Small sensor switches, 2.8 mm thick, must be held in a plastic block without a screw pressing on them. x runs outward from the block's centre of rotation; y sideways from its middle.

- The switch lies in a side slot at x = 13.5 to 16.5 and y = 3.75 to 5.75. It is to be pinched against the wall at 16.5.
- A pocket, 7.2 mm high, is open at the back, x = 12.6. It runs to x = 16.2 between y = −3.75 and the slot, and a window up to x = 14.5 joins it to the slot.
- An M3 × 5 screw enters from the front at y = 0, half way up the pocket; its head seats at x = 17.8. Torque 0.1 N m.
- A fixed wall stands behind at x = 12.1.
- The same piece must serve a mirrored block. 3,000 a year, two per actuator.

The screw can only pull outward, so the jaw is an L: a threaded body in the pocket and a hook behind the switch. Tightening draws the hook toward the slot's front wall.

Fully home, the hook leaves 2.6 mm, so a 2.8 mm switch is gripped 0.2 mm before the body bottoms. Slackened by 0.4 mm, it opens to the full 3 mm slot and still clears the wall behind.

The body is 7.1 mm wide and 3.4 deep, about six turns of M3. The hook is 1.1 mm thick and 6.8 high. At 0.1 N m the screw pulls about 100 / (0.2 × 3) = 167 N. It pulls at y = 0 and the hook bears at about y = 4.7, so the body tips until its far edge, y = −3.55, meets the pocket's floor and shares the load. The hook takes about 167 × 3.55 / (3.55 + 4.7) = 72 N, which bends it at roughly 72 × 1.15 / (6.8 × 1.1²/6) = 60 MPa. Even the whole 167 N would make only 140 MPa, which is within 6061-T6. A moulded resin hook would creep under a steady 60 MPa and lose its grip.

The L is constant in height, so it is sawn from a small extrusion, then drilled and tapped. The hole is at mid-height, so the jaw turned over fits the mirrored block.

The model, in build123d:

```python
"""Switch jaw. Its screw draws it outward, so that its hook pinches the switch against the slot's front wall. Turned over, it fits the mirrored block."""

import math
from build123d import *

M3 = (3, 0.5)
EDGE = 0.3
BLOCK_W = 11.5
SLOT_BACK = 13.5
SLOT_W = 3
SLOT_DEPTH = 2
JAW_BACK, JAW_FACE, JAW_H, JAW_PLAY, JAW_GAP = 12.8, 16.2, 6.8, 0.2, 2.6  # shut; it opens to the slot's width


def polar(r, angle):
    return r * math.cos(math.radians(angle)), r * math.sin(math.radians(angle))


def side(azimuth, distance):
    """The upright plane that looks toward azimuth; its second axis is z."""
    out = Vector(*polar(1, azimuth))
    return Plane(origin=out * distance, x_dir=Vector(0, 0, 1).cross(out), z_dir=out)


def drill_depth(thread, depth):
    """The tap drill goes three pitches past the thread."""
    return depth + 3 * thread[1]


def tapped(thread, depth, blind=True, sink=EDGE):
    """A tapped hole at each current location."""
    d, pitch = thread
    CounterSinkHole(d / 2, d / 2 + sink, depth, 90)
    if blind:
        Hole((d - pitch) / 2, drill_depth(thread, depth))


SLOT_FLOOR = BLOCK_W / 2 - SLOT_DEPTH
JAW_SIDE = SLOT_FLOOR - JAW_PLAY
JAW_HOOK = SLOT_BACK + SLOT_W - JAW_GAP
JAW_OUTLINE = [(JAW_BACK, -JAW_SIDE), (JAW_FACE, -JAW_SIDE), (JAW_FACE, JAW_SIDE), (JAW_HOOK, JAW_SIDE), (JAW_HOOK, BLOCK_W / 2 - 0.1), (JAW_BACK, BLOCK_W / 2 - 0.1)]

with BuildPart() as jaw:
    with BuildSketch():
        Polygon(*JAW_OUTLINE, align=None)
    extrude(amount=JAW_H / 2, both=True)
    with Locations(side(0, JAW_FACE)):
        tapped(M3, JAW_FACE - JAW_BACK, blind=False)

result = jaw.part
```
